Behind the brake of every arm joint sit two encoder rings, a read head, a thin bearing and the drive board. One piece should hold them all, in both joint sizes: 60 a year. Heights in mm from the brake's back face, angles about the axis.

- Brake: spigot 48 across, running 2.5 forward from that face; M3 threads on a 42 circle at 0°, 120°, 240°.
- Turning with the motor: a ring 30 across from 0.5 to 3.5. Turning with the joint: another from 9.5 to 12.5, on a tube 15 across.
- Tube bearing: 15 × 21 × 4.
- Read head: 6 × 12, hung from the board at 210°, 0.5 off both rings.
- Board: 62 across, underside at 13; M3 screws on the 42 circle at 60°, 180°, 300°. Its power stage, at 0°, gives off heat through a pad 8 × 26, 2.5 thick, to be squeezed to 2.
- Motor wires pass at 270°, 18 to 33 from the axis.

A gap of 0.5 mm between rings and read head asks for one part that centres both. I turn it from 6061-T6, so that brake spigot, bearing seat and ring spaces share an axis; the aluminium also leads the board's heat away.

A bore of 48.02 mm slips 2 mm over the brake's spigot. Then come a 36 mm space for the first ring, the bearing's seat from 4 to 8 mm, and a 33 mm space for the second ring. A milled window holds the read head with 0.03 mm of play.

The board rests at 13 mm on three posts, about 7 mm wide. They are what remains of a turned rim after three milled arcs. The arc at 0° stops at 11 mm, which squeezes the pad to 2 mm. About 150 mm² of the pad bears on metal there: 0.002 / (6 W/m K × 0.00015 m²) = 2.2 K per watt.

The screws to the brake are sunk, so their heads end at 9 mm, under pad and board. A 6 mm slot passes the wires.

The model, in CadQuery:

```python
"""Board mount. Centres on the brake; holds the centre tube's bearing and the read head, carries the board on three posts, and takes the bridge's heat."""

import math
import cadquery as cq

SCREW, PITCH, CLEAR = 3, 0.5, 3.4
DRILL_POINT = 0.3  # height of a drill's cone for each millimetre of its diameter
FIT = 0.02
LEAD = 0.5
TUBE_BEARING = (15, 21, 4)
BRAKE_SPIGOT = 48
BRAKE_STEP = 2.5
BOARD_D = 62
BOARD_PCD = 42
TUBE_SEAT_Z = 4
MOUNT_T = 9
PAD_Z = 11
BOARD_Z = 13
ENCODER_RING = (30, 3)
AIR_GAP = 0.5
READER = (6, 12, 2)
READER_ANGLE = 210
LEAD_R = 30
STATOR = 50


def polar(radius, angle):
    return radius * math.cos(math.radians(angle)), radius * math.sin(math.radians(angle))


def circle(d, count, first=0):
    return [polar(d / 2, first + 360 * k / count) for k in range(count)]


def stepped(low, *steps):
    """A profile from the height low, through steps of (diameter, up to this height)."""
    starts = [low, *(z for _, z in steps)]
    return [point for (d, z), start in zip(steps, starts) for point in ((d / 2, start), (d / 2, z))]


def chamfered(profile, toward, c):
    """The profile with lead-in chamfers at both ends."""
    (r0, z0), (r1, z1) = profile[0], profile[-1]
    return [(r0 + toward * c, z0), (r0, z0 + c), *profile[1:-1], (r1, z1 - c), (r1 + toward * c, z1)]


def revolved(profile):
    """Revolves a profile of (r, z) about the z axis."""
    return cq.Workplane("XZ").polyline(profile).close().revolve(360, (0, 0, 0), (0, 1, 0))


def arc_slot(z, radius, start, end, width, height):
    """A round-ended slot along an arc about the z axis, from the height z up."""
    inner, outer, middle = radius - width / 2, radius + width / 2, (start + end) / 2

    def tip(angle, side):
        (x, y), (dx, dy) = polar(radius, angle), polar(width / 2, angle + side * 90)
        return x + dx, y + dy

    return (
        cq.Workplane("XY", origin=(0, 0, z))
        .moveTo(*polar(outer, start))
        .threePointArc(polar(outer, middle), polar(outer, end))
        .threePointArc(tip(end, 1), polar(inner, end))
        .threePointArc(polar(inner, middle), polar(inner, start))
        .threePointArc(tip(start, -1), polar(outer, start))
        .close()
        .extrude(height)
    )


MOUNT_SCREWS, BOARD_SCREWS = circle(BOARD_PCD, 3), circle(BOARD_PCD, 3, 60)
READER_R = ENCODER_RING[0] / 2 + AIR_GAP + READER[0] / 2
MOUNT_RIM, MOUNT_SLOT, MOUNT_GRIP, RIM_CUTTER, POST_SPAN = (33, 49), 6, 6, 12, 26  # the span: degrees from a post to the cutter's middle at the end of the cut beside it
RIM_CUTS = [(start + POST_SPAN, start + 120 - POST_SPAN, floor) for start, floor in ((-60, PAD_Z), (60, MOUNT_T), (180, MOUNT_T))]

outside = stepped(LEAD - BRAKE_STEP, (BOARD_D, MOUNT_T), (MOUNT_RIM[1], BOARD_Z))
inside = stepped(
    LEAD - BRAKE_STEP,
    (BRAKE_SPIGOT + FIT, 0),
    (ENCODER_RING[0] + 6, TUBE_SEAT_Z),
    (TUBE_BEARING[1] + FIT, TUBE_SEAT_Z + TUBE_BEARING[2]),
    (TUBE_BEARING[1] - 2, MOUNT_T),
    (MOUNT_RIM[0], BOARD_Z),
)
part = revolved(chamfered(outside, -1, 0.3) + chamfered(inside, 1, 0.3)[::-1])

# blind tapped holes for the board's screws
depth, core = 7, SCREW - PITCH
drilled = depth + 2.5 * PITCH
bit = revolved([
    (0, 0), (SCREW / 2, 0), (SCREW / 2, -depth), (core / 2, -depth),
    (core / 2, -drilled), (0, -drilled - core * DRILL_POINT),
])
for x, y in BOARD_SCREWS:
    part = part.cut(bit.translate((x, y, BOARD_Z)))

# counterbored holes for the mount's screws
part = (
    part.copyWorkplane(cq.Workplane("XY", origin=(0, 0, BOARD_Z)))
    .pushPoints(MOUNT_SCREWS)
    .cboreHole(CLEAR, 6, BOARD_Z - MOUNT_GRIP)
)

for start, end, floor in RIM_CUTS:
    part = part.cut(arc_slot(floor, BOARD_PCD / 2, start, end, RIM_CUTTER, BOARD_Z))

# pocket for the read head
deep, wide, corner = READER
play = 0.03
reader = (
    cq.Workplane("XY")
    .center(READER_R, 0)
    .rect(deep + 2 * play, wide + 2 * play)
    .extrude(BOARD_Z)
    .edges("|Z")
    .fillet(corner + play)
    .rotate((0, 0, 0), (0, 0, 1), READER_ANGLE)
)
part = part.cut(reader)

# way for the motor's wires
lead_spot = STATOR / 2 - 5
wires = (
    cq.Workplane("XY", origin=(0, -LEAD_R, -BRAKE_STEP))
    .slot2D(2 * (LEAD_R - lead_spot) + MOUNT_SLOT, MOUNT_SLOT, 90)
    .extrude(BOARD_Z)
)
result = part.cut(wires)
```
